- It carries a small servo's motion to the lever of a robotic finger, pushing to close and pulling to open.
- Servo end: a 1.25 mm hole through a plastic horn 1.5 mm thick, countersunk at 90° and 0.4 mm deep from both sides. The horn is loose when the rod is fitted, and there is no room for a nut or clip.
- Finger end: turns on a fixed steel sleeve, 3 mm in diameter, with 2 mm of free length under its flange.
- Hole to sleeve centre: 19.8 mm.
- The two ends turn in different planes, so the rod must be able to rock a few degrees at both.
- Load: 19 N with the horn square to the rod, up to 34 N in a closed fist at stall.
- Quantity: 12 a year.

One piece of bent wire does this with no joints of its own. The wire is 1.2 mm, which passes the 1.25 mm hole. The countersinks leave only 0.7 mm of that hole straight, so the bend goes through and the wire can rock in it.

At the horn I use a Z-bend: two opposite bends of about 90° with a short jog between them. It threads through the loose horn and then cannot fall out, so no clip is needed. It also sets the shank about 2.3 mm off the line of force. At 34 N that bends the wire with 78 N mm, and with the direct load the stress is about 490 MPa in the shank. On the inside of the tight bend beside it, the curve raises that to about 600 MPa. Soft wire would fold, so it is stainless spring steel.

At the other end the wire closes into an eye with a 3.08 mm bore, 0.08 mm over the sleeve. A 58° bend before the eye brings its centre back onto the shank's line, so the eye adds no offset of its own. The wire's 1.2 mm in the sleeve's 2 mm leaves room to rock.

The part in build123d (millimetres):

```python
"""Finger pushrod."""

import math
from build123d import *

SLEEVE_D = 3
ROD_D, ROD_BEND_R, ROD_EYE_PLAY = 1.2, 2.4, 0.08
ROD_EYE_R, ROD_EYE_ANGLE, ROD_NECK_ANGLE = (SLEEVE_D + ROD_EYE_PLAY + ROD_D) / 2, 310, 58  # the neck centres the closed eye on the shank
ROD_TAIL, ROD_JOG = 1.2, 0.4
Z_BEND = [(ROD_TAIL, 90, ROD_BEND_R)]
FINGER_ROD = [*Z_BEND, (ROD_JOG, -90.5, ROD_BEND_R), (13.4, ROD_NECK_ANGLE, ROD_BEND_R), (0, -ROD_EYE_ANGLE, ROD_EYE_R)]


def turned(point, angle):
    return Vector(point).rotate(Axis.Z, angle)


def polar(radius, angle):
    return turned((radius, 0), angle)


def rod_path(bends):
    """A pushrod's centre line and the middle of its eye. The origin is where it passes through the horn, along x."""
    at, way = Vector(ROD_JOG / 2 + ROD_BEND_R, -ROD_TAIL - ROD_BEND_R), 90
    with BuildLine(mode=Mode.PRIVATE) as path:
        for straight, angle, radius in bends:
            if straight:
                at = Line(at, at + polar(straight, way)) @ 1
            centre = at + polar(radius, way + math.copysign(90, angle))
            at = ThreePointArc(at, *(centre + turned(at - centre, angle * share) for share in (0.5, 1))) @ 1
            way += angle
    return path.wire(), centre


bends = FINGER_ROD

path, _ = rod_path(bends)
with BuildPart(mode=Mode.PRIVATE) as rod:
    with BuildSketch(Plane(path @ 0, z_dir=path % 0)):
        Circle(ROD_D / 2)
    sweep(path=path)

result = rod.part
```
